- Middle layer of a floor rail for a hand-pushed trolley. It carries the track and gives a hold-down claw something to catch. Datum: the rail's middle, on its centreline.
- Below: a foot bar 20 wide and 8 high, centred.
- Above: an inverted angle track 1,295 long, 42.4 wide over its edges.
- A stop stands at each end of the track, its outer face 655.5 from the middle.
- One M8 floor anchor passes through at 666.5 each way.
- A claw 30 long reaches in underneath to 15 from the centreline and can pull up with 780 N. Its body stands 26 from the centreline.
- Indoors, powder dust; 200 a year.

The strip has to overhang its foot far enough for the claw, yet stay clear of the claw's body.

I saw it from 45 × 4 flat bar in S235. Half the width is 22.5, so the claw catches 7.5 mm and its body clears the edge by 3.5. The track's 42.4 mm also fits on top, with room for the weld.

With 780 N at the very edge, the lever to the foot is 12.5 mm. Over the claw's 30 mm the stress is 780 × 12.5 / (30 × 4² / 6) = 122 MPa, which S235 bears.

The length is 1,361. That leaves 25 mm beyond each stop, and a 9 mm hole 14 from the end keeps the anchor's head off the stop. The strip is powder coated with the welded rail.

The model, in CadQuery:

```python
"""Rail strip."""

import cadquery as cq

CLEAR = {3: 3.4, 4: 4.5, 5: 5.5, 6: 6.6, 8: 9, 10: 11, 12: 13.5}  # ISO 273 medium
SIDES = (1, -1)
RAIL_FRONT, RAIL_BACK = -395, 900  # inner faces of the stops
STRIP_W, STRIP_T, ANCHOR_TAB, ANCHOR_EDGE = 45, 4, 33, 14
RAIL_L = RAIL_BACK - RAIL_FRONT
STRIP_L = RAIL_L + 2 * ANCHOR_TAB

result = (
    cq.Workplane("XY")
    .rect(STRIP_W, STRIP_L)
    .pushPoints([(0, side * (STRIP_L / 2 - ANCHOR_EDGE)) for side in SIDES])
    .circle(CLEAR[8] / 2)
    .extrude(STRIP_T)
)
```
